Job: close the left wing of a robot-carried 3D scanner, keeping knocks and fingers off a camera that gives off 3 W.

Datum: the axis of the scanner's stem, at half the scanner's height. Distances go outward to the left, y to the rear, z up.
- Front: the bezel's rear face at y -39. Its outline falls from 106 mm high at 62 mm out (z -55 to 51) to 100 mm at 78 mm out and 84 mm high at 220 mm out.
- Inner side: the middle housing's wall, 62 mm out. Up to y 129 it is open to the wing from z -42 to 44, and a fan behind the opening cools the projector. The housing has no vents of its own, so half of the projector's 20 W and the fan's 1 W leave through this wing too.
- Within: a plate from z -38 to -30, reaching 214 mm out, and the camera, reaching 210 mm out and y 41, with its cable behind.
- Fixing points: M3 threads in the plate, from below, 84 mm out at y 0 and 105.
- The cover slides on from the side and must not load the optics.
- Keep within 240 mm out and y 150. The arm carries it, so it should be light.
- 50 a year, with almost no tooling money.

A tapering shell with inside bosses would need a mould with side action. For 50 a year it is printed in PA12 and painted.

The shell is open toward the bezel and the middle housing and closed at the tip, so it slides over plate and camera from the side. Gaps of 0.2 mm at the bezel and 0.3 mm at the housing keep it from pushing on either. Prints stray by about 0.3 mm and paint adds to that, so each cover is tried on before painting, and its edges are sanded until the gaps are 0.3 and 0.4 mm, as the paint takes up to 0.1 mm of each. It tapers from 102 to 84 mm in height, as the bezel does from 78 mm out (nearer the housing the bezel reaches up to 4 mm lower), and from y 137 to 124 at the rear. The wall is 2.5 mm at the tip, 2.6 mm above and below and 2.7 mm at the rear; inside the tip, 3.5 mm stays free beyond the plate.

Two 11 mm bosses reach up to the plate's underside. Their screw heads sink into 6.6 mm wells with 3 mm left below the plate, so an M3 x 8 has 5 mm of thread and nothing stands out. Eleven slots, 4 x 50 mm, in the rear wall let the heat out on the side away from the part: 3 W from the camera and 11 W from the projector and its fan, 14 W in all. With air that warms by 10 degrees this takes 1.2 litres a second, and the slots, 22 cm2 together, are its way in as well as out. Whether the fan moves that much through them is not shown: the temperatures of camera and projector must be measured in a closed, running scanner before the fifty are printed.

The part in CadQuery (millimetres):

```python
"""Left wing cover. Outward is -x."""

import cadquery as cq

SCANNER_W = 440
BEZEL_BACK = -39
HOOD_W = 124
COVER_WALL = 2.5
WING_ROOT, WING_TIP = (137, 102), (124, 84)  # rear face and height
CHASSIS_Z = -38
CLEAR = {3: 3.4, 4: 4.5, 5: 5.5, 6: 6.6, 8: 9, 10: 11}

WING_SCREWS = ((84, 0), (84, 105))


def wing(side, wall):
    sections = []
    for x, (rear, high) in ((HOOD_W / 2 + 0.3 - wall, WING_ROOT), (SCANNER_W / 2 - wall, WING_TIP)):
        front, back, z, r = BEZEL_BACK + 0.2 - wall, rear - wall, high / 2 - wall, 6 - wall
        sections.append(
            cq.Workplane("YZ", origin=(side * x, 0, 0))
            .moveTo(front, -z)
            .lineTo(back - r, -z)
            .tangentArcPoint((r, r))
            .lineTo(back, z - r)
            .tangentArcPoint((-r, r))
            .lineTo(front, z)
            .close()
            .val()
        )
    return cq.Workplane(obj=cq.Solid.makeLoft(sections, True))


side = -1

feet = [(side * x, y) for x, y in WING_SCREWS]
screws = cq.Workplane("XY", origin=(0, 0, CHASSIS_Z - 20)).pushPoints(feet)

room = wing(side, COVER_WALL).cut(screws.circle(5.5).extrude(20))

vents = (
    cq.Workplane("XZ", origin=(side * 135, WING_ROOT[0], 0))
    .rarray(9, 1, 11, 1)
    .slot2D(50, 4, 90)
    .extrude(20)
)

result = (
    wing(side, 0)
    .faces("<X")
    .edges("not <Y")
    .fillet(3)
    .cut(room)
    .cut(screws.circle(6.6 / 2).extrude(17))
    .cut(screws.circle(CLEAR[3] / 2).extrude(20))
    .cut(vents)
)
```
